- Joins a servo motor to a strain wave reducer in a robot's shoulder, and closes the reducer's grease space. 450 a year.
- Datum: the rear face of the reducer's flange, and its axis.
- Reducer flange: 79 mm diameter, 4 mm thick, lying on a bracket. Its broken edge clears a corner radius of 0.2 mm at most. Six M4 screws on a 71 mm circle, the first at 30°, pass through it into the bracket and must clamp all three pieces.
- Motor: face 8 mm behind the datum, 30 mm pilot 2.5 mm high, four M4 screws on a 46 mm circle at 45°. Its flange is 5 mm thick and 40 mm square.
- The motor's axis must lie within 0.04 mm of the reducer's.
- An O-ring, 52 x 1.5 mm, seals against the reducer's flange.
- The clamped joint carries 16 N m at the drive's peak, and about 65 N m when an arm runs into its end stop.

Alignment decides this part. It is turned from 6061-T6, with the 79 mm and 30 mm bores cut to K6 in one chucking, so no second clamping comes between the two axes. The holes follow on the mill. The corner between the seat and the 79 mm bore is drawn square; the tool may leave a radius of 0.2 mm there at most, or the flange does not lie flat.

The disc is 88 mm across. Between seat and motor face it is 8 mm thick: 4.5 mm takes the sunk screw heads, and 3.5 mm stays under them. The 88 mm diameter leaves 4.5 mm outside the counterbores, 3.5 mm at the chamfered edge.

The rim reaches over the reducer's flange but ends 0.5 mm short of the bracket, so all the clamping force goes through the flange. Tightened to 2.8 N m, the six screws press with about 3.5 kN each. At a friction coefficient of 0.1 and a radius of 35.5 mm that holds about 75 N m, against 65 N m at the end stop. A recess 1.15 mm deep and 55 mm wide squeezes the 1.5 mm O-ring by 23 %. Inside it the motor's threads are still 6.85 mm long, over one and a half diameters. They break through within the seal, so they need sealant. So does the motor's face, since grease can creep past the pilot.

CAD program (build123d, mm):

```python
"""Motor adapter. The reducer's axis is z; the datum face lies at z = 28, and the motor is on its +z side."""

import math
from build123d import *

UP = (0, 0, 1)
UNDER_Z = (Align.CENTER, Align.CENTER, Align.MAX)
CLEARANCE = {3: 3.4, 4: 4.5, 5: 5.5, 6: 6.6, 8: 9}
COUNTERBORE = {3: (6.5, 3.5), 4: (8, 4.5), 5: (10, 5.5), 6: (11, 6.5), 8: (15, 8.5)}
LEAD_IN = 0.4
BRACKET_OUT = 24
REDUCER_FLANGE_D = 79
REDUCER_FLANGE_T = 4
REDUCER_PCD = 71
ADAPTER_D, ADAPTER_GAP, MOTOR_FACE = 88, 0.5, 36
ADAPTER_FIT = 0.005  # both bores lie at the middle of K6, and hold the motor to about 0.03 of the reducer's axis at their limits
ADAPTER_SEAT = BRACKET_OUT + REDUCER_FLANGE_T
SEAL_D = 55
SEAL_ROOM = 1.15
MOTOR_PILOT = 30
MOTOR_PCD = 46


def polar(r, angle):
    return r * math.cos(math.radians(angle)), r * math.sin(math.radians(angle))


def circle_of(d, count, start=0):
    return [polar(d / 2, start + 360 * i / count) for i in range(count)]


def at_z(points, z, origin=(0, 0)):
    return [(x + origin[0], y + origin[1], z) for x, y in points]


def outline(corners):
    """A face from its corners (x, y); a third number rounds that corner."""
    points, ends, edges = [Vector(c[0], c[1]) for c in corners], [], []
    for i, corner in enumerate(corners):
        p = points[i]
        if len(corner) == 2:
            ends.append((p, p))
            continue
        a, b = (points[i - 1] - p).normalized(), (points[(i + 1) % len(points)] - p).normalized()
        half, r = math.radians(a.get_angle(b)) / 2, corner[2]
        ends.append((p + a * (r / math.tan(half)), p + b * (r / math.tan(half))))
        edges.append(Edge.make_three_point_arc(ends[i][0], p + (a + b).normalized() * (r / math.sin(half) - r), ends[i][1]))
    edges += [Edge.make_line(ends[i - 1][1], ends[i][0]) for i in range(len(ends)) if (ends[i - 1][1] - ends[i][0]).length > 1e-6]
    face = Face(Wire(edges))
    return face if face.normal_at().Z > 0 else -face


def half_section(corners):
    """The half section (radius, z) of a round piece, ready to revolve about z."""
    return Plane.XZ * outline(corners)


def holes(points, face, d, depth):
    """Holes that start at points on a face that looks toward face."""
    with Locations(*[Plane(p, z_dir=face) for p in points]):
        Cylinder(d / 2, depth, align=UNDER_Z, mode=Mode.SUBTRACT)


def counterbored(points, face, size, through, sunk=None):
    holes(points, face, CLEARANCE[size], through)
    holes(points, face, COUNTERBORE[size][0], sunk or COUNTERBORE[size][1])


REDUCER_SCREWS = circle_of(REDUCER_PCD, 6, 30)
MOTOR_SCREWS = circle_of(MOTOR_PCD, 4, 45)

rim, r, pilot, c = BRACKET_OUT + ADAPTER_GAP, (REDUCER_FLANGE_D - ADAPTER_FIT) / 2, (MOTOR_PILOT - ADAPTER_FIT) / 2, LEAD_IN
with BuildPart() as part:
    revolve(half_section([(pilot, ADAPTER_SEAT + SEAL_ROOM), (SEAL_D / 2, ADAPTER_SEAT + SEAL_ROOM), (SEAL_D / 2, ADAPTER_SEAT), (r, ADAPTER_SEAT),
                          (r, rim + c), (r + c, rim), (ADAPTER_D / 2, rim), (ADAPTER_D / 2, MOTOR_FACE - 1),
                          (ADAPTER_D / 2 - 1, MOTOR_FACE), (pilot + c, MOTOR_FACE), (pilot, MOTOR_FACE - c)]), Axis.Z)
    counterbored(at_z(REDUCER_SCREWS, MOTOR_FACE), UP, 4, MOTOR_FACE - ADAPTER_SEAT)
    holes(at_z(MOTOR_SCREWS, MOTOR_FACE), UP, 4, MOTOR_FACE - ADAPTER_SEAT)

result = part.part
```
